The main link of an artificial finger turns at the knuckle beside a steel core. A bearing piece is needed between them.

1. Datum: the core's face, with the pivot's axis square to it.
2. The link is 2.5 mm thick and has a reamed 4.5 mm hole. Its near face must stay at least 2.8 mm from the datum.
3. An M3 button-head screw, its head 5.7 mm across, passes through and is tightened fully against the core. The link must still turn freely, with little side play.
4. A plastic sheath round the core leaves a 7.2 mm round recess.
5. Radial load: up to 330 N, while the link swings 64 degrees.
6. Sweat, and no regular oiling.
7. 120 a year.

If the screw clamped the link, its tightness would set the friction. Instead it clamps this bush, and the link runs on it.

A 7 mm body, 2.8 mm long, stands on the core and holds the link off. From it a 4.47 mm journal reaches 2.7 mm through the 2.5 mm link, so the screw's head lands on the journal and 0.2 mm of end float remains. The clearance in the eye is 0.03 mm.

Pressure on the journal is 330 N / (4.47 x 2.5 mm²) = 30 MPa, which phosphor bronze carries at this slow swing against stainless steel. The piece is turned from bar with a 3.1 mm hole for the screw. Both outer ends have 0.1 mm chamfers, which help it into recess and eye.

The model, in build123d:

```python
"""Knuckle bush."""

from build123d import *

SCREW_HOLE = 3.1  # takes an ISO metric screw M3
ROOM = 0.3
SHEET = 2
LONG_SHEET = 2.5
EYE = 7
EYE_BORE, JOURNAL_FIT, JOURNAL_EDGE, END_FLOAT = 4.5, 0.03, 0.1, 0.2
JOURNAL_D, JOURNAL, LONG_JOURNAL = EYE_BORE - JOURNAL_FIT, SHEET + END_FLOAT, LONG_SHEET + END_FLOAT
FLANGE = 0.5
LUG, CORE_Z, CORE_T = 6, -2, LONG_SHEET
DRIVE_Z = LUG / 2 + ROOM
COUPLER_BUSH, KNUCKLE_BUSH = DRIVE_Z + CORE_Z, DRIVE_Z - CORE_Z - CORE_T  # their bodies, from the lug's core to the link


def make_journal_bush(body_d, body, journal=JOURNAL):
    """The body stands on the piece that the screw draws it against; the link runs on the journal, under the screw's head."""
    with BuildPart() as bush:
        Cylinder(body_d / 2, body, align=(Align.CENTER, Align.CENTER, Align.MIN))
        with BuildSketch(Plane.XY.offset(body)):
            Circle(JOURNAL_D / 2)
        extrude(amount=journal)
        rims = bush.edges().filter_by(GeomType.CIRCLE).sort_by(Axis.Z)
        chamfer([rims[0], rims[-1]], JOURNAL_EDGE)
        Hole(SCREW_HOLE / 2)
    return bush.part


coupler_bush, knuckle_bush, heel_bush = (make_journal_bush(EYE, body, LONG_JOURNAL) for body in (COUPLER_BUSH, KNUCKLE_BUSH, FLANGE))

result = knuckle_bush
```
